- Holds a turning hose spigot on a pool cleaner's head. Owners take it off by hand to clean the swivel.
- Datum: X = 0 at the head's deck, X toward the hose.
- Head's neck: 50.8 mm diameter, with a 55 mm guide up to X = 3.5. Two opposite lugs of 27.3 mm radius, 27 mm wide, have their undersides at X = 17.5, and each has an end stop. A small bump of 26 mm radius beside each gives the click.
- Bearing cup on the neck: 50.8 mm outside, top at X = 27.8.
- Spigot: flange 47 mm across in the cup, shank 39.8 mm, free to turn.
- Pull from the hose: 60 N in any direction, up to X = 82.
- Sun, chlorine, sand.
- 20,000 a year.

Removal by hand, with sand about, speaks against a fine thread. The neck's lugs allow a quarter turn, and I use that. PP gives a little at the click and doesn't mind chlorine. For the sun it must be a UV-stabilised grade; plain PP turns brittle.

Two inward lugs, 27 mm wide, reach in to 25.6 mm radius and pull up under the neck's lugs. The overlap is 1.7 mm; pulled sideways, one lug takes about 90 N (60 × 82 / 56), or 1.9 MPa. The bump stands 0.4 mm into their path and keeps them from working loose.

The skirt ends 0.2 mm short of the deck. If it touched, the lugs would jam and a wet hand couldn't free them. A flange 73 mm across gives the hand its grip. Its underside closes over the cup at X = 28, and its 40.2 mm hole lets the shank turn but not the spigot's flange through.

A window above each lug lets the mould form the bearing face without a slide.

The model, in FreeCAD:

```python
"""Swivel collar. A quarter turn locks it on the neck, past a detent; turned back by hand, it frees the bearing and the spigot.
Its skirt stands clear of the deck, so that the lugs don't jam.
X runs toward the hose, but the deck's face, the brief's X = 0, lies at X = 746 here."""

import FreeCAD as App
import Part
from FreeCAD import Vector
from math import radians, tan

BORE_DRAFT = tan(radians(0.6))
DECK_U = 743.5
DECK_T = 2.5
COLLAR_R, COLLAR_U, COLLAR_T, COLLAR_FLANGE_R = 30, 774, 3, 36.5
HEAD_NECK_R = 25.4
PLAY = 0.2
LUG_R = 27.3
LUG_U = 763.5
LUG_L = 4
LUG_Y = 13.5
SPIGOT_R0 = 19.8
ORIGIN, AXIS_X = Vector(0, 0, 0), Vector(1, 0, 0)


def outline(points):
    """A polygon on the XY plane."""
    return Part.Face(Part.makePolygon([Vector(x, y, 0) for x, y in points + points[:1]]))


def lug_window():
    """The window above the collar's upper lug, through which the lug is moulded"""
    top, inner, outer = COLLAR_U + COLLAR_T + 1, HEAD_NECK_R + PLAY - 0.05, LUG_R + 0.35
    d = (top - LUG_U) * BORE_DRAFT
    ring = outline([(LUG_U, inner), (LUG_U, outer), (top, outer + d), (top, inner - d)]).revolve(ORIGIN, AXIS_X, 180)
    sides = outline([(LUG_U, -LUG_Y - 0.05), (top, -LUG_Y - 0.05 - d), (top, LUG_Y + 0.05 + d), (LUG_U, LUG_Y + 0.05)]).extrude(Vector(0, 0, COLLAR_R))
    return ring.common(sides)


skirt, top, bore, hole = DECK_U + DECK_T + PLAY, COLLAR_U + COLLAR_T, LUG_R + 0.1, SPIGOT_R0 + 0.1 + PLAY
mouth, tip, under = bore + (COLLAR_U - skirt) * BORE_DRAFT, HEAD_NECK_R + PLAY, LUG_U - LUG_L
lug = outline([(under - 1, mouth + 0.5), (under + 0.6, tip + 0.1), (LUG_U, tip), (LUG_U, mouth + 0.5)]).revolve(ORIGIN, AXIS_X, 180)
lug = lug.common(outline([(under - 1, -LUG_Y + 0.2), (LUG_U, -LUG_Y), (LUG_U, LUG_Y), (under - 1, LUG_Y - 0.2)]).extrude(Vector(0, 0, COLLAR_R)))
window = lug_window()
collar = outline([
    (skirt, mouth + 0.5), (skirt, COLLAR_R), (COLLAR_U, COLLAR_R + 0.4),
    (COLLAR_U, COLLAR_FLANGE_R - 0.6), (COLLAR_U + 0.6, COLLAR_FLANGE_R),
    (top - 0.6, COLLAR_FLANGE_R), (top, COLLAR_FLANGE_R - 0.6),
    (top, hole), (COLLAR_U + 0.5, hole), (COLLAR_U, hole + 0.5),
    (COLLAR_U, bore), (skirt + 0.6, mouth),
]).revolve(ORIGIN, AXIS_X, 360)
# Two bayonet lugs
for turn in (0, 180):
    collar = collar.fuse(lug.rotated(ORIGIN, AXIS_X, turn)).removeSplitter()
    collar = collar.cut(window.rotated(ORIGIN, AXIS_X, turn)).removeSplitter()

result = collar
Part.show(result)
```
